A small camera head tilts on two short pivots, one on each side, and we want the same part for both. It joins the head to a bearing's inner ring and passes torque between the head and whatever sits outboard: a motor's rotor on one side, a stop plate on the other.

Measure from the bearing's outboard face, inward positive. The bearing is 4 × 7 × 2 mm; its inner ring is 5.1 mm across and its outer ring starts at 5.2. The head has a 4.04 mm bore from 2.25 to 4.3 mm. A key, 0.94 mm wide, crosses the end of the bore on both sides of a 3.2 mm passage and stands 0.75 mm up from its floor. Outboard, rotor and plate have a hole 5.04 mm long with two flats 4.42 mm apart, parallel to the key, and corners of R1.7; the hole ends 0.4 mm out from the face. A 3.16 mm spigot or sleeve must go through the middle, since the camera's lead runs there.

Torque peaks at 2 mN m. Indoor and outdoor air. 1,000,000 a year.

A 3.16 mm passage inside a 4 mm bearing leaves almost no wall, so the pin has to be metal. Stainless steel 304 needs no coating that would upset the fits. At a million a year it is cold-headed from wire and pierced, then ground where the bearing sits and in the bore.

The shank is 4 mm across and 4.3 mm long, down to the floor of the head's bore. The 3.2 mm bore leaves a wall of 0.4 mm. The peak torque stresses the plain tube by only about 0.3 MPa.

The pin's own head is 5 mm across and 0.4 mm thick. It bears on the bearing's inner ring and stays clear of the outer one. Two flats, 4.4 mm apart, turn the rotor or the stop plate and still leave a 0.2 mm shoulder on the shank. The four corners where the flats meet the round are rounded to R1.5: sharp ones would overlap the R1.7 corners of the rotor's and the plate's hole by 0.03 mm, and neither would slip on.

A slot at the far end, 1 mm wide and 0.8 mm deep, drops over the key. It runs parallel to the flats, so the angle is set without a jig, except that the pin also fits half a turn round: whoever fits it must check which way the stop plate points. A small chamfer leads the pin into the bearing.

CAD program (CadQuery, mm):

```python
"""Tilt pin. z = 0 is the bearing's outboard face and z points outboard, so the brief's inward distances are negative here."""

import cadquery as cq

BEARING_SIZE = (4, 7, 2)
PIN_BORE = 3.2
PIN_HEAD = (5, 0.4)
TILT_PIN_L = 4.3
PIN_FLATS, PIN_SLOT = 4.4, (1, 0.8)  # the flats turn the stop plate or the rotor, and the slot sits on the key in the camera head's bore
PIN_CORNER_R = 1.5  # where the flats meet the round; sharp corners would foul the R1.7 corners of the rotor's or the plate's hole


def hollow_pin(length):
    r, (head, thick) = BEARING_SIZE[0] / 2, PIN_HEAD
    return (
        cq.Workplane("XZ")
        .polyline([(PIN_BORE / 2, -length), (r - 0.15, -length), (r, 0.3 - length), (r, 0), (head / 2, 0), (head / 2, thick), (PIN_BORE / 2, thick)])
        .close()
        .revolve(360, (0, 0), (0, 1))
    )


flats = cq.Workplane("XY").box(2 * PIN_HEAD[0], PIN_FLATS, 2 * TILT_PIN_L + 1)
slot = cq.Workplane("XY", origin=(0, 0, -TILT_PIN_L)).box(2 * PIN_HEAD[0], *PIN_SLOT, centered=(True, True, False))

pin = (
    hollow_pin(TILT_PIN_L)
    .intersect(flats)
    .cut(slot)
    .edges("|Z and (<Y or >Y)")
    .fillet(PIN_CORNER_R)  # the head's four upright edges
)

result = pin
```
